An encoder rides on the tail of a motor shaft, and this part keeps its case from turning while the case follows the shaft's run-out and play of up to 0.05 mm sideways, with no more than about 30 N on the encoder's small bearings. From the shaft axis, two posts with M3 threads stand at x = ±36 mm, their tops in one plane; the encoder has two M2.5 threads at y = ±18 mm, on 6 mm bosses facing that plane, and its 15 mm hub turns through the middle. The housing wall lies 3 mm below the post tops, the cavity is 100 mm across, the case must be adjustable by a degree or so when it is aligned, and 5,000 are needed a year.

Stiff in twist and soft in every other direction suggests thin straps pulled lengthwise by torque. I blank the arm flat from hard 301 strip, 0.38 mm thick, with no bends to vary.

Each foot and each eye sits in the middle of a strap 1 mm wide and 26 mm long, and a braced frame joins the straps' ends. Torque runs along the straps. Sideways one pair bends: beside a 7.5 mm eye each half is 9.25 mm long, and two straps at 24EI/l³ each give about 370 N/mm; beside the 9 mm feet it is about 470 N/mm. So 0.05 mm puts on 18 to 24 N, an estimate still to be tested. Along the shaft the thin strip gives far more easily.

The 18 mm bore clears the hub by 1.5 mm. The feet have slots 3.4 x 6 mm, set across the radius, which let the case turn about 2° either way for alignment.

CAD program (build123d, mm):

```python
"""Torque arm. A flat cross flexure, z = 0 on the posts. Each foot and each eye sits in the middle of a strap, and a braced frame joins the straps' ends.
Torque goes along the straps; sideways and along the shaft they bend, so that the encoder follows the shaft's play and run-out."""

from build123d import *

POST_X = 36
ENCODER_BOSS_AT = 18
ARM_T, ARM_BORE, ARM_WEB_W, ARM_CORNER_W, ARM_R = 0.38, 18, 4, 2, 1
ARM_STRAP_W, ARM_STRAP_L, ARM_STRAP_X = 1, 26, 30
ARM_FOOT_W, ARM_END_X, ARM_EYE_D = 9, 41, 7.5
ARM_SLOT_W, ARM_SLOT_L, ARM_HOLE_D = 3.4, 6, 2.9

side, top = ARM_STRAP_X - ARM_STRAP_W / 2, ENCODER_BOSS_AT - ARM_STRAP_W / 2
end, web = ARM_STRAP_L / 2, ARM_BORE / 2 + ARM_WEB_W
quarter = [(side + ARM_STRAP_W, end + ARM_CORNER_W), (end + ARM_CORNER_W, top + ARM_STRAP_W)]
half = quarter + [(-x, y) for x, y in reversed(quarter)]
with BuildPart() as arm:
    with BuildSketch() as outline:
        Polygon(*half, *[(-x, -y) for x, y in half], align=None)
        # the windows that free the straps
        with PolarLocations(web, 2, 90):
            Rectangle(top - web, ARM_STRAP_L, align=(Align.MIN, Align.CENTER), mode=Mode.SUBTRACT)
        with PolarLocations(0, 2):
            Polygon((web, 0), (side - ARM_CORNER_W, -end), (side, -end), (side, end), (side - ARM_CORNER_W, end), align=None, mode=Mode.SUBTRACT)
        # feet and eyes
        with PolarLocations(side, 2):
            Rectangle(ARM_END_X - side, ARM_FOOT_W, align=(Align.MIN, Align.CENTER))
        with GridLocations(0, 2 * ENCODER_BOSS_AT, 1, 2):
            Circle(ARM_EYE_D / 2)
        fillet(outline.vertices(), ARM_R)
        Circle(ARM_BORE / 2, mode=Mode.SUBTRACT)
        with GridLocations(0, 2 * ENCODER_BOSS_AT, 1, 2):
            Circle(ARM_HOLE_D / 2, mode=Mode.SUBTRACT)
        with GridLocations(2 * POST_X, 0, 2, 1):
            SlotOverall(ARM_SLOT_L, ARM_SLOT_W, rotation=90, mode=Mode.SUBTRACT)
    extrude(amount=ARM_T)

result = arm.part
```
